- Upper water tank of a radiator with an aluminium core, 400 a year. It also holds the air into which 76 L of coolant swells by 3.3 L.
- It stands on the core's header plate, 140 wide, and is shut by two 15 mm end plates, 1,078 apart inside.
- Connections in the wall toward the engine, from the tank's middle and up from the header: hot inlet, tube 63.5 with 58 bore, at −100 and 90; fill line, tube 30 with 25 bore, at −495 and 65; bleed at −330 and 90; sight glass M24 x 1.5 at 400 and 105.
- The bleed hose may pass only a trickle.
- A 3 mm divider is welded in, its underside 45 above the header. On it, against the wall toward the engine, stands a hood 70 deep, 120 wide and 82 high, which leads the hot stream down through the divider and keeps it from the air.
- A filler neck, 60 across, enters at the middle of the top and dips 35 below the tank's ceiling. Filling stops at its foot.
- The cap opens at 0.7 bar.
- Lagged exhaust pipes pass 255 above the header.

The core is aluminium and the joint must be tight, so the tank is aluminium too, welded on. It is one 5 mm sheet folded to a channel 140 wide and 150 high; the header plate closes its open side.

The walls are deeper than the channel is wide, so at the last fold the front wall would meet the brake's punch. The rear corner is therefore made in two strokes, as a 26 mm bevel.

The divider ties the walls together, so the widest free sheet is the ceiling, 130 mm inside. At 0.07 MPa it bends at its edges with 0.07 x 130² / 12 = 99 N mm per mm. Over 5² / 6 that is 24 MPa. A 3 mm sheet would see 66 MPa, too much for metal softened by welding.

Above the filler neck's foot 130 x 35 x 1,078 mm stay full of air. Less the bevel, and the 70 x 120 x 20 mm by which the inlet's hood stands above that foot, that is about 4.4 L, enough for 3.3 L of swell.

The two water holes equal their tubes' bores, so the tubes are welded on from outside. The bleed hole is only 4 mm and throttles its flow.

The model, in CadQuery:

```python
"""Top tank. A folded channel, welded to the core's header plate; z = 0 on that plate."""

import math
import cadquery as cq

RADIATOR_Y = 554
CORE_Z1 = 1770
WATER_TANK, WATER_TANK_T, WATER_TANK_BEND = (140, 150), 5, 8
TANK_BEVEL = 26  # the rear corner is folded in two strokes, which keeps the front wall clear of the punch
TANK_END_T = 15
WATER_TANK_Y = RADIATOR_Y - TANK_END_T
WATER_D = 63.5
FILL_D = 30
TOP_NECK, FILL_NECK = (-100, 1860), (-495, 1835)
BLEED_NECK = (-330, 1860)
RADIATOR_NECK = (60, 380)
BLEED_ORIFICE = 4
SIGHT_GLASS = (400, 1875)
SIGHT_THREAD = (24, 1.5)


def tank_block(inset=0):
    (w, h), r = WATER_TANK, WATER_TANK_BEND + WATER_TANK_T - inset
    half, high, bevel = w / 2 - inset, h - inset, TANK_BEVEL - inset * (1 - math.tan(math.pi / 8))
    return (
        cq.Workplane("XZ")
        .polyline([(half, 0), (half, high - bevel), (half - bevel, high), (-half, high), (-half, 0)])
        .close()
        .extrude(WATER_TANK_Y, both=True)
        .edges("|Y")
        .edges("not <Z")
        .fillet(r)
    )


def neck_bore(d):
    return math.floor(d - 5)


ports = [(neck_bore(WATER_D), TOP_NECK), (neck_bore(FILL_D), FILL_NECK)]
tank = tank_block().cut(tank_block(WATER_TANK_T))

front = cq.Workplane("YZ", origin=(-WATER_TANK[0] / 2, 0, -CORE_Z1))
for d, place in ports + [(BLEED_ORIFICE, BLEED_NECK), (SIGHT_THREAD[0], SIGHT_GLASS)]:
    tank = tank.cut(front.moveTo(*place).circle(d / 2).extrude(WATER_TANK[0] / 2))

tank = tank.cut(cq.Workplane("XY").circle((RADIATOR_NECK[0] + 0.2) / 2).extrude(WATER_TANK[1]))

result = tank
```
